Under each servo of a snake robot, something must hold the joint's lower pivot and a circuit board. Datum: joint axis = z, forward = x, body centre = origin; mm.

- It hangs on four M2.5 posts ending at z = -14.5, at x = 10 and -30, y = ±19.
- Pivot: a 6 diameter spacer on the axis, seated at z = -16 and held by an M3 screw from below. It brings 16 N sideways, 8.5 below its seat.
- Board: underside at z = -10, M2.5 screws at (-10, -11.5) and (-23, 13).
- Body walls stand at y = ±25.5. A hand may squeeze them with 100 N, and they need propping.
- Some sections have wheels, 18 in diameter and 20 over a 2 wide tyre at |y| = 22.3, centred at x = -18, z = -22, between |y| = 19.6 and 25.5.
- A flat bundle of three 1.5 wires passes over the axis at z = -8, drops to z = -23 within 21 ahead of it, and swings 60° to each side there.
- Dry rooms; 160 a year.

All the interfaces lie in one plane, so a flat laser-cut plate of 1.5 mm 5052 does the job without a bend. It is 50.4 mm wide, leaving 0.3 mm to each wall: it drops in freely, yet props the walls when they are squeezed.

Two 17 mm long bays clear the wheels. At the plate's underside a tyre is 2 × √(10² - 6²) = 16 mm long. One shape then serves sections with and without wheels. A wide front bay leaves the wires room to swing, and a rear bay saves weight. Both keep at least 6 mm from the centres of the board's press-in standoffs.

The pivot sits on a 12 mm round pad at the edge of the front bay. The side load acts 8.5 + 0.75 = 9.25 mm below the middle of the sheet and bends it with 16 × 9.25 = 148 N mm. Where the pad joins the plate, 8.1 mm of metal is left beside the nut's hole; that gives 49 MPa, well below the 190 MPa yield.

CAD program (OpenSCAD, mm):

```openscad
// Carrier.

$fn = 96;

SHEET = 1.5;  // frames and carriers
SEAM = 0.3;  // between sheet edges that meet
M25_HOLE = 2.7;
CLINCH_HOLE = 4.2;  // for self-clinching nuts and standoffs
HALF = 27;  // centre line to the outside of deck and walls
INSIDE = HALF - SHEET;
FRAME_FRONT = 16;
FRAME_REAR = -36;
POST_GRID = [40, 38];
FRAME_MID = (FRAME_FRONT + FRAME_REAR) / 2;
POSTS = [for (i = [-1, 1], j = [-1, 1]) [FRAME_MID + i * POST_GRID[0] / 2, j * POST_GRID[1] / 2]];
POST_LENGTH = 40;
CARRIER_TOP = INSIDE - POST_LENGTH;
CARRIER_UNDER = CARRIER_TOP - SHEET;
CARRIER_SIZE = [48, 2 * (INSIDE - SEAM)];  // it props the walls against a hand's grip
CARRIER_CORNER = 2.5;
// where each bay starts, its middle and half its width; every edge keeps 6 from the clinch standoffs
FRONT_BAY = [-1, 0, 15.2];
REAR_BAY = [-16, -3, 10];
WHEEL_BAY = 17;  // length of each notch
WHEEL_BAY_IN = 19;  // where it ends
PIVOT_PAD = 12;
AXLE_X = -18;
MODULE_BOARD_HOLES = [[-10, -11.5], [-23, 13]];

length = CARRIER_SIZE[0];
eps = 0.01;

module bay(bay, side)
    translate([bay[0] + side * length / 2, bay[1]])
        square([length, 2 * bay[2]], center = true);

module outline() {
    difference() {
        translate([FRAME_MID, 0])
            square(CARRIER_SIZE, center = true);
        for (s = [-1, 1])  // wheel bays
            translate([AXLE_X, s * (WHEEL_BAY_IN + WHEEL_BAY / 2)])
                square(WHEEL_BAY, center = true);
        // the bus wires swing in the front bay; the rear one saves weight
        bay(FRONT_BAY, 1);
        bay(REAR_BAY, -1);
    }
    circle(d = PIVOT_PAD);
}

// rounds the inner corners, then the outer ones
module rounded(r)
    offset(r = r) offset(delta = -r)
        offset(r = -r) offset(delta = r)
            children();

module hole(d)
    translate([0, 0, -eps])
        cylinder(d = d, h = SHEET + 2 * eps);

translate([0, 0, CARRIER_UNDER])
    difference() {
        linear_extrude(SHEET)
            rounded(CARRIER_CORNER)
                outline();
        for (p = POSTS)
            translate(p) hole(M25_HOLE);
        for (p = concat([[0, 0]], MODULE_BOARD_HOLES))  // the pivot's nut and the board's standoffs
            translate(p) hole(CLINCH_HOLE);
    }
```
